Needed: the shaft that joins a toy quadcopter's gearwheel to its propeller. Heights are in mm along the axis, from the underside of the wheel's hub.
- The wheel's hub has a 1.99 bore and is 4.85 long. It is driven on from the top end, and must neither slip nor pull off.
- Two plain bushes of 2.0 bore stand at 5.3 to 7.8 and at 28.4 to 30.9.
- The propeller's hub starts at 31.05. Its bore is 2.01 and ends at 37.5; from 32.5 up the bore has a flat 0.71 from the axis. A 1.2 screw crosses it at 35, square to that flat.
- Torque is 8.7 mN m at most, at 5,400 rpm. The propeller pulls up with 0.7 N, which the shaft hands to the underside of the wheel.
- Humid rooms and gardens; 400,000 a year.

Lift has to reach the underside of the wheel, so the shaft needs a shoulder there. Turning one would waste most of the bar. Heading it from wire forms a 3.2 x 0.8 mm head directly, and at 400,000 a year that is the natural process.

Above the head a 4.45 mm seat stays at 2.02 mm and is knurled, so that it bites into the 1.99 mm bore. It ends below the first bush, which it could not enter. The rest is ground to 1.96 mm, for 0.04 mm of clearance in the bushes, and the top edge is chamfered so that wheel and bushes slip over it.

From 32 mm up a flat lies 0.68 mm from the axis. The propeller then goes on only one way round, and its screw finds the 1.25 mm cross hole at 35 mm. The screw carries the torque at about 8.7 / (0.98 + 0.68) = 5.2 N on each side. Nickel plating keeps off rust.

CAD program (build123d, mm):

```python
"""Rotor shaft. Headed pin, knurled under the gear, with a flat and a cross hole for the propeller. z = 0 is the face of its head."""

import math
from build123d import *

COLUMN_TOP = 118.7
BUSH_PROUD = 0.2
END_PLAY = 0.3
SHAFT_D, SHAFT_HEAD, SHAFT_Z, SHAFT_TOP, CROSS_Z, CROSS_D = 1.96, (3.2, 0.8), 88, 125.5, 123, 1.25
SHAFT_SEAT = 2.02
SEAT_L = 4.45
FLAT_Y, FLAT_Z = 0.68, 120  # a flat on the shaft turns the propeller's screw hole to the cross hole
HUB_Z = COLUMN_TOP + BUSH_PROUD + END_PLAY / 2
HUB_TOP = 133.2


def block(xs, ys, z0, z1, draft=0.0):
    """A block between two x and two y at z0, which widens toward z1 by its draft."""
    more = abs(z1 - z0) * math.tan(math.radians(draft))
    ring = lambda z, e: Wire.make_polygon([(min(xs) - e, min(ys) - e, z), (max(xs) + e, min(ys) - e, z), (max(xs) + e, max(ys) + e, z), (min(xs) - e, max(ys) + e, z)])
    if not draft:
        return Solid.make_box(abs(xs[1] - xs[0]), abs(ys[1] - ys[0]), abs(z1 - z0), Plane((min(xs), min(ys), min(z0, z1))))
    return Solid.make_loft([ring(z0, 0), ring(z1, more)], ruled=True)


def across(width, middle=0.0):
    return middle - width / 2, middle + width / 2


def shaft_flat(play, z):
    """What lies beyond the shaft's flat, from z upward."""
    return block(across(2 * SHAFT_D), (FLAT_Y + play, SHAFT_D), z, z + HUB_TOP - HUB_Z)


r, seat, head, length = SHAFT_D / 2, SHAFT_SEAT / 2, SHAFT_HEAD, SHAFT_TOP - SHAFT_Z
with BuildPart() as shaft:
    with BuildSketch(Plane.XZ):
        Polygon((0, -head[1]), (head[0] / 2 - 0.2, -head[1]), (head[0] / 2, 0.2 - head[1]), (head[0] / 2, 0), (seat, 0), (seat, SEAT_L), (r, SEAT_L), (r, length - 0.3), (r - 0.2, length), (0, length), align=None)
    revolve(axis=Axis.Z)
    with Locations(Location((0, 0, CROSS_Z - SHAFT_Z), (90, 0, 0))):
        Cylinder(CROSS_D / 2, 2 * SHAFT_D, mode=Mode.SUBTRACT)
    add(shaft_flat(0, FLAT_Z - SHAFT_Z), mode=Mode.SUBTRACT)

result = shaft.part
```
